Chassis and air manifold of a small vacuum pump worn on a prosthetic socket. Datum: centre of the mounting face (x along, z outward).

- Mounting: M4 screws at (−45, 4) and (45, −4); a 3 mm dowel, 3 mm proud, at (33, −8.5).
- Air enters at (−16, −4), inside a 24 × 18 × 1.5 mm ring gasket.
- Valve stack, 5 mm across, at (−21, −4): from z 4.8 to 8.76, where its upper flange seats; a 2.8 mm duckbill stands on from there to z 11.5. It is held by an M6 × 0.5 retainer whose 7.4 mm head seats at 2.2.
- Pump head, 20 × 22 mm, at (−24, −4), face z 13: M2 on 11 × 16.4 mm. It returns air at (−27, −4).
- Sensor, 2.9 mm, at (−9, −4), reads ahead of the valves.
- Board underside z 9.3: M2 at (−7, −12), (30, −12), (14, 12); antenna near (26, 7).
- Battery cell, 42 × 7 mm, stands on the deck on a 1 mm foam pad, at (−12, 11.5).
- Cover 82 × 35 mm, screws on 75 × 28 mm.
- M4 exhaust fitting in the −x end, y −8, z 4; ahead of its thread, a 5 mm spigot, 2.8 mm long, seals with an O-ring.
- Sweat, washing; light. 200 yearly.

Cutting these air ways into one solid piece avoids hoses and joints inside the pump, so this is milled from 6061 plate and anodised.

A round recess, 1.2 mm deep, holds the gasket. The 18 mm inside it spans the port, the valve stack and the sensor's hole at once, so the sensor reads the socket through one short, straight hole.

The stack's tunnel steps down from the retainer's thread to 5.1 mm, then to a neck and a 1.5 mm airway up to the pump head. The head stands on a block that rises to 13 mm. A slot in its face leads the outgoing air to a 2.5 mm drop, which meets the exhaust way from the end.

The deck is 8 mm thick, for the sensor's bore and the exhaust thread. Two pockets leave a 1.5 mm floor, which saves mass; the one under the board also keeps metal away from the antenna. Ears 5 mm thick take the mounting screws outside the cover, and posts carry the board.

CAD program (build123d, mm):

```python
"""Pump base. The chassis and the manifold: inlet tunnel, valve seats, sensor tap and exhaust way."""

from build123d import *

CLEARANCE = {2: 2.2, 4: 4.5, 5: 5.5, 6: 6.6, 8: 8.5}
TAP_DRILL = {2: 1.6, 4: 3.3, 5: 4.2, 6: 5, 8: 6.8}
PUMP_L = 82
PUMP_W = 35
PUMP_R = 3.5
BASE_T, EAR_W, EAR_T, EARS = 8, 10, 5, [(-45, 4), (45, -4)]
MOUNT_T = 3
KEY_AT, KEY_D, KEY_L, KEY_PLAY = (33, -8.5), 3, 6, 0.3  # the pump goes on one way round only
AXIS_Y = -4
PORT_X = -16
INLET_OD = 24
INLET_DEPTH = 1.2
TUNNEL_D, TUNNEL_NECK_D, TUNNEL_TOP, AIRWAY_D = 5.1, 3.2, 11.7, 1.5
DUCKBILL_SQUEEZED = 0.48
SPACER_L = 3
RETAINER_THREAD = 6
RETAINER_PITCH = 0.5
RETAINER_L = 2.6
RETAINER_HEAD_D = 7.4
RETAINER_HEAD_T = 1
HEAD_X, HEAD_L, HEAD_W, HEAD_R, HEAD_Z, HEAD_PITCH = -24, 20, 22, 2.5, 13, (11, 16.4)
VALVE_X = 3
FLAP_L = 2.5
RELIEF_W = 3
EXHAUST_Y, EXHAUST_Z, EXHAUST_D, EXHAUST_DEPTH, EXHAUST_THREAD, EXHAUST_THREAD_L, EXHAUST_WAY_D = -8, 4, 5, 3, 4, 4, 2
SENSOR_X = -9
SENSOR_BORE = 3.1
BOARD_Z = 9.3
BOARD_POST_D = 4.6
BOARD_SCREWS = [(-7, -12), (30, -12), (14, 12)]
BASE_FLOOR = 1.5
CELL_POCKET = (42, 6.5)
DECK_POCKET = [(-2, -14.5), (26, -14.5), (26, -5), (39, -5), (39, 9), (33, 9), (33, 14.5), (18, 14.5), (18, 7), (-2, 7)]
CELL_AT = (-12, 11.5)
COVER_PITCH = (75, 28)
RETAINER_Z = INLET_DEPTH + RETAINER_HEAD_T
VALVE_Z = RETAINER_Z + RETAINER_L
TUNNEL_STEP = VALVE_Z + 2 * DUCKBILL_SQUEEZED + SPACER_L
UP = (Align.CENTER, Align.CENTER, Align.MIN)
DOWN = (Align.CENTER, Align.CENTER, Align.MAX)


def outline(*items):
    """A face through points. A third number rounds that corner, or chamfers it if negative; a bare number is the radius of a clockwise arc to the next point."""
    points = [p for p in items if isinstance(p, tuple)]
    with BuildSketch() as face:
        with BuildLine():
            here, radius = points[0], 0
            for item in (*items[1:], points[0]):
                if not isinstance(item, tuple):
                    radius = item
                    continue
                RadiusArc(here[:2], item[:2], radius) if radius else Line(here[:2], item[:2])
                here, radius = item, 0
        make_face()
        for x, y, size in (p for p in points if len(p) == 3):
            corner = face.vertices().sort_by_distance((x, y, 0))[0]
            fillet(corner, size) if size > 0 else chamfer(corner, -size)
    return face.sketch


def rounded(length, width, radius, centre=(0, 0)):
    with BuildSketch() as plan:
        with Locations(centre):
            RectangleRounded(length, width, radius)
    return plan.sketch


INLET_X, OUTLET_X = HEAD_X + VALVE_X, HEAD_X - VALVE_X
RELIEF_Y = FLAP_L - RELIEF_W / 2 + 0.2
OUTLET_RELIEF = 1
SMALL_THREAD_L, SMALL_DRILL_L, SENSOR_DEPTH, DRAIN_D, DRAIN_Z = 4.5, 5.7, 1.8, 2.5, 2.5
RETAINER_TAPPED, RETAINER_DRILLED = VALVE_Z + 1.5 * RETAINER_PITCH, VALVE_Z + 3 * RETAINER_PITCH
EXHAUST_TAPPED, EXHAUST_DRILLED = EXHAUST_DEPTH + EXHAUST_THREAD_L + 1.2, EXHAUST_DEPTH + EXHAUST_THREAD_L + 2.4
COVER_SCREW_HOLE, COVER_SCREW_BORE, COVER_SCREW_SEAT = 2.4, 4.6, 2.2


def pump_outline(inset=0.0):
    return rounded(PUMP_L - 2 * inset, PUMP_W - 2 * inset, PUMP_R - inset)


def base_outline():
    (x, y), end, side, half = EARS[1], PUMP_L / 2, PUMP_W / 2, EAR_W / 2
    one = [(end, -side, PUMP_R), (end, y - half, 2.1), (x, y - half), -half, (x, y + half), (end, y + half, 2.1), (end, side, PUMP_R)]
    return outline(*one, *[(-p[0], -p[1], *p[2:]) if isinstance(p, tuple) else p for p in one])


def head_outline():
    return rounded(HEAD_L, HEAD_W, HEAD_R)


def outlet_relief():
    with BuildSketch() as relief:
        with Locations((OUTLET_X, (AXIS_Y + RELIEF_Y + EXHAUST_Y) / 2)):
            SlotCenterToCenter(AXIS_Y + RELIEF_Y - EXHAUST_Y, RELIEF_W, rotation=90)
    return relief.sketch


def base_pockets():
    """In the deck, under the board and its antenna; and in the underside, below the cell."""
    return outline(*[(*corner, 2.5) for corner in DECK_POCKET]), rounded(*CELL_POCKET, 2.5, (CELL_AT[0], CELL_AT[1] + 1))


with BuildPart() as base:
    extrude(base_outline(), EAR_T, (0, 0, 1))
    extrude(pump_outline(), BASE_T)
    extrude(Pos(HEAD_X, AXIS_Y) * head_outline(), HEAD_Z)
    with Locations(*[(*at, BOARD_Z) for at in BOARD_SCREWS]):
        Cylinder(BOARD_POST_D / 2, BOARD_Z, align=DOWN)
        Hole(2 / 2, SMALL_THREAD_L)
        Hole(TAP_DRILL[2] / 2, SMALL_DRILL_L)
    for pocket, level, way in zip(base_pockets(), (BASE_T, 0), (-1, 1)):
        extrude(Pos(0, 0, level) * pocket, BASE_T - BASE_FLOOR, (0, 0, way), mode=Mode.SUBTRACT)
    with Locations((HEAD_X, AXIS_Y, HEAD_Z)), GridLocations(*HEAD_PITCH, 2, 2):
        Hole(2 / 2, SMALL_THREAD_L)
        Hole(TAP_DRILL[2] / 2, SMALL_DRILL_L)
    with Locations(*EARS):
        Hole(CLEARANCE[4] / 2)
    with GridLocations(*COVER_PITCH, 2, 2):
        Hole(COVER_SCREW_HOLE / 2)
        Cylinder(COVER_SCREW_BORE / 2, COVER_SCREW_SEAT, align=UP, mode=Mode.SUBTRACT)
    with Locations((PORT_X, AXIS_Y)):
        Cylinder(INLET_OD / 2, INLET_DEPTH, align=UP, mode=Mode.SUBTRACT)
    with Locations((INLET_X, AXIS_Y)):
        for d, top in ((RETAINER_HEAD_D + 0.2, RETAINER_Z), (RETAINER_THREAD, RETAINER_TAPPED), (RETAINER_THREAD - RETAINER_PITCH, RETAINER_DRILLED), (TUNNEL_D, TUNNEL_STEP), (TUNNEL_NECK_D, TUNNEL_TOP), (AIRWAY_D, HEAD_Z)):
            Cylinder(d / 2, top, align=UP, mode=Mode.SUBTRACT)
    with Locations(KEY_AT):
        Cylinder((KEY_D + KEY_PLAY) / 2, KEY_L - MOUNT_T + 0.5, align=UP, mode=Mode.SUBTRACT)
    with Locations((SENSOR_X, AXIS_Y, BASE_T)):
        Hole(SENSOR_BORE / 2, SENSOR_DEPTH)
        Hole(AIRWAY_D / 2, BASE_T)
    extrude(Plane.XY.offset(HEAD_Z) * outlet_relief(), -OUTLET_RELIEF, mode=Mode.SUBTRACT)
    with Locations((OUTLET_X, EXHAUST_Y, HEAD_Z)):
        Hole(DRAIN_D / 2, HEAD_Z - DRAIN_Z)
    with Locations(Plane((-PUMP_L / 2, EXHAUST_Y, EXHAUST_Z), z_dir=(-1, 0, 0))):
        for d, depth in ((EXHAUST_D, EXHAUST_DEPTH), (EXHAUST_THREAD, EXHAUST_TAPPED), (TAP_DRILL[EXHAUST_THREAD], EXHAUST_DRILLED), (EXHAUST_WAY_D, PUMP_L / 2 + OUTLET_X)):
            Hole(d / 2, depth)

result = base.part
```
